In a robot's elbow this piece carries the forearm: it takes up to 19 N m from a reducer's output flange, passes through the far wall of the upper arm and drives a plate on the other side. From the flange's face along the axis, the flange has a 12 mm bore, free for 3 mm of depth, and six M3 threads on a 22 mm circle; a 30 × 42 × 7 mm ball bearing in the arm's wall lies at 28 to 35 mm, behind a 38 mm opening; and the forearm plate, 6 mm thick with a 14 mm hole, begins at 37 mm. A 3.5 mm cable with a 6 mm plug must pass along the axis while the joint bends through 120°, and two per robot make 40 a year.

All the interfaces share one axis, so I turn the hub from 6061-T6 and cut the flange spigot and the bearing journal in one chucking. That keeps reducer and far bearing in line.

A spigot 2.5 mm long centres it in the flange. The body is 29.6 mm across, so the bearing slides along freely and is pressed on only over the last 8 mm, up to a 33 mm collar. A second spigot, 3 mm long, centres the forearm plate.

Six long M3 screws clamp plate, hub and flange together. At a radius of 11 mm, 19 N m is 288 N a screw. With a friction of 0.15 each needs 1.9 kN of preload. Class 8.8 gives about 2.2 kN, but a torque wrench scatters by a quarter, and at 1.65 kN the joint slips at 16 N m. So the screws are of class 12.9, tightened by torque wrench to 2 N m: that gives about 3.5 kN, and 2.6 kN at worst. Hardened washers keep their heads from sinking into the aluminium plate. The screw holes leave 2.3 mm of wall under the bearing.

The bore is 8 mm, so the cable's plug passes, and both its mouths are chamfered. On the axis, the cable is only twisted when the elbow bends.

The part in build123d (millimetres):

```python
"""Elbow hub. From the reducer's flange at z = 0, through the far bearing, to the forearm plate; the hand's lead runs in its bore."""

import math
from build123d import *

ARM_WAIST = -30
ARM_OUT = 32
CLEAR = {2.5: 2.9, 3: 3.4, 4: 4.5, 5: 5.5, 6: 6.6, 8: 9}
SLIP = 0.04  # taken off a spigot
LEAD = 0.5  # lead-in chamfer
BEARINGS = {"695": (5, 13, 4), "688": (8, 16, 5), "6901": (12, 24, 6), "6002": (15, 32, 9), "6703": (17, 23, 4), "6705": (25, 32, 4), "6806": (30, 42, 7), "6807": (35, 47, 7)}
PRESSED_OUTSIDE = ("688", "6807")  # a bearing is pressed by one ring only, and so keeps its play: these by the outer, the others by the inner
JOURNALS = {number: d - 0.01 if number in PRESSED_OUTSIDE else d + 0.006 for number, (d, _, _) in BEARINGS.items()}  # g6, or k5
SMALL = dict(d=55, case=24, grip=19, pilot=40, bolts=48, flange=32, length=27, out=(22, 6, 3, 30), thread=10, far=12,
             ring="6703", rim=(24.5, 0.8), bore=14, hollow=12, liner=(13, 11), teeth=(30, 20), hub=24)
LINER_STOP = 3
HAND_WAY = 7
EAR_PLATE_X = (-38, -32)
EAR_SPIGOT = 14
CUT = Mode.SUBTRACT
XY = Plane.XY
FAR = 700


def sin(angle):
    return math.sin(math.radians(angle))


def cos(angle):
    return math.cos(math.radians(angle))


def around(d, count, start=0, at=(0, 0)):
    """Points on a bolt circle."""
    return [(at[0] + d / 2 * cos(start + 360 * k / count), at[1] + d / 2 * sin(start + 360 * k / count)) for k in range(count)]


def outline(*points):
    """A closed sketch through (x, y) or (x, y, corner radius)."""
    with BuildSketch() as sketch:
        Polygon(*[p[:2] for p in points], align=None)
        for p in points:
            if len(p) > 2 and p[2]:
                fillet(sketch.vertices().sort_by_distance((*p[:2], 0))[0], p[2])
    return sketch.sketch


def discs(d, *points):
    with BuildSketch() as sketch:
        with Locations(*(points or [(0, 0)])):
            Circle(d / 2)
    return sketch.sketch


def prism(plane, sketch, start, end, mode=Mode.ADD):
    """Extrudes the sketch from start to end along the plane's normal."""
    return extrude(plane.offset(start) * sketch, end - start, dir=plane.z_dir, mode=mode)


def holes(plane, points, d, start=-2 * FAR, end=2 * FAR):
    prism(plane, discs(d, *points), start, end, CUT)


def turned(*points, plane=XY, mode=Mode.ADD):
    """Revolves the profile (radius, height[, corner radius]) about the plane's normal."""
    section = Plane(plane.origin, x_dir=plane.x_dir, z_dir=-plane.y_dir)
    return revolve(section * outline(*points), Axis(plane.origin, plane.z_dir), mode=mode)


def out_bolts(unit, angle=0):
    circle, count, _, first = unit["out"]
    return around(circle, count, first + angle)


r, face, bore, spigot = JOURNALS["6806"] / 2, ARM_OUT - SMALL["length"], (HAND_WAY + 1) / 2, LINER_STOP - LEAD
collar, end, inner, outer = face - ARM_WAIST, face - EAR_PLATE_X[1], (SMALL["hollow"] - SLIP) / 2, (EAR_SPIGOT - SLIP) / 2
with BuildPart() as part:
    turned((bore + LEAD, -spigot), (inner - LEAD, -spigot), (inner, LEAD - spigot), (inner, 0), (r - 0.7, 0), (r - 0.2, LEAD), (r - 0.2, collar - 9), (r, collar - 8), (r, collar), (r + 1.5, collar),
           (r + 1.5, end), (outer, end), (outer, end + 3 - LEAD), (outer - LEAD, end + 3), (bore + LEAD, end + 3), (bore, end + 3 - LEAD), (bore, LEAD - spigot))
    holes(XY, out_bolts(SMALL), CLEAR[3])

result = part.part
```
